Three loose units in a floor cleaning robot are held by a catch that a cleaner turns aside with a finger. One design should serve all three places.

Each catch turns on a bought shoulder screw in an upright wall (shoulder 5 mm across, 2.5 mm long). It must stay where it is put, by a wave washer that needs 0.6 mm of the shoulder. Measured from the screw's axis:

- Two places: the catch keeps a box or tank from rising. The unit's top edge lies 41 mm below the axis. The tank's ends 7 mm in front of the wall; the box's has a rounded corner there, and within 8 mm either side of the axis it ends 10 to 15 mm in front. A full tank can bounce with 60 N.
- One place: the catch keeps a drawer from sliding out. Its edge lies flush with the wall, 32 mm below the axis, and pushes outward with 10 N.
- A cover closes 38 mm in front of the wall.
- Wet air and wet hands. 900 a year.

Both jobs fit one bent strip: the flat part bars the drawer, and the turned-out end holds down a box and serves as the finger grip.

The shoulder decides the sheet: 2.5 less 0.6 leaves 1.9 mm. I use C260 brass, laser cut and bent once. It bends without cracking and does not rust where the washer rubs through the nickel plate. Tumbling takes off the sharp edges before plating.

The strip is 16 mm wide. Its end is turned out at 39 mm from the screw, 2 mm above the units, so that it clears them when it swings: its corners pass √(39² + 8²) = 39.8 mm from the screw, and the loose hole lets them hang 0.15 mm lower, which leaves 1 mm. Turned out at 40 mm, it would leave only 0.06 mm and could catch on them. The flat part ends at 35.1 mm, where the bend begins, and so still reaches past the drawer's edge. The lip stands 18 mm from the wall and covers 11 mm of the tank's edge, but only 3 to 8 mm of the box's rounded one. Bending is worst across the 5.3 mm hole: a 60 N bounce, 6 mm out from the strip, gives 360/6.4 = 56 MPa there, and the drawer's 10 N at 32 mm gives 50 MPa.

The pivot end is rounded for turning. The lip stays well inside the cover.

The part in build123d (millimetres):

```python
"""Turn catch. The origin is on the screw's axis at the face of the wall; y points up, z out of the wall."""

import math
from build123d import *

UP = (0, 0, 1)
FORE = (1, 0, 0)
LEFT = (0, 1, 0)
CUT, COMMON = Mode.SUBTRACT, Mode.INTERSECT
STOUT, HEAVY, LIGHT, SKIN, ALU, INOX = 4.76, 2.66, 1.9, 1.21, 3.04, 1.52  # sheet thicknesses; this catch is LIGHT, in brass
BEND_R = {STOUT: 5, HEAVY: 3, LIGHT: 2, SKIN: 1.5, ALU: 4, INOX: 2}
STAY_HOLE = 5.3
CATCH_L = 39  # at 40 the lip's corners could catch on the units as it swings
CATCH_W = 16
CATCH_TAB = 18


def outline(*points):
    """A polygon; a third number rounds that corner."""
    with BuildSketch(mode=Mode.PRIVATE) as sketch:
        with BuildLine():
            Polyline([p[:2] for p in points], close=True)
        make_face()
        for p in points:
            if len(p) > 2 and p[2]:
                fillet(sketch.vertices().sort_by_distance((p[0], p[1], 0))[0], p[2])
    return sketch.sketch


def offset_path(points, by):
    """The path moved to its left, with mitred corners."""
    ways = [(Vector(*b[:2]) - Vector(*a[:2])).normalized() for a, b in zip(points, points[1:])]
    normals = [Vector(-w.Y, w.X) for w in ways]
    moved = []
    for k, p in enumerate(points):
        a, b = normals[max(k - 1, 0)], normals[min(k, len(normals) - 1)]
        q = Vector(*p[:2]) + (a + b) * (by / (1 + a.dot(b)))
        turns = math.copysign(1, a.cross(b).Z)
        moved.append((q.X, q.Y, *(r - turns * by for r in p[2:])))
    return moved


def bent(t, *points):
    """Section of bent sheet. The metal lies left of the path; a third number is the path's own radius at that corner."""
    path = [points[0]]
    for a, p, b in zip(points, points[1:], points[2:]):
        turns_left = (p[0] - a[0]) * (b[1] - p[1]) > (p[1] - a[1]) * (b[0] - p[0])
        path.append(p if len(p) > 2 else (*p, BEND_R[t] + t * turns_left))
    path.append(points[-1])
    return outline(*path, *offset_path(path, t)[::-1])


def pad(sketch, axis, start, end, mode=Mode.ADD):
    """Extrudes along x (sketch in y, z), y (sketch in x, z) or z (sketch in x, y)."""
    plane, way = {"x": (Plane.YZ.offset(start), FORE), "y": (Plane.XZ.offset(-start), LEFT), "z": (Plane.XY.offset(start), UP)}[axis]
    extrude(plane * sketch, end - start, dir=way, mode=mode)


def rods(d, points, way, length, mode=Mode.ADD):
    add([Solid.make_cylinder(d / 2, length, Plane(p, z_dir=way)) for p in points], mode=mode)


def holes(d, points, way, depth):
    rods(d, points, way, depth, CUT)


with BuildPart() as part:
    pad(bent(LIGHT, (-CATCH_L, CATCH_TAB), (-CATCH_L, 0), (CATCH_W / 2 + 1, 0)), "x", -CATCH_W / 2, CATCH_W / 2)
    pad(outline((-CATCH_W / 2, -99), (CATCH_W / 2, -99), (CATCH_W / 2, CATCH_W / 2, 7.5), (-CATCH_W / 2, CATCH_W / 2, 7.5)), "z", 0, CATCH_TAB, COMMON)
    holes(STAY_HOLE, [(0, 0, 0)], UP, LIGHT)

result = part.part
```
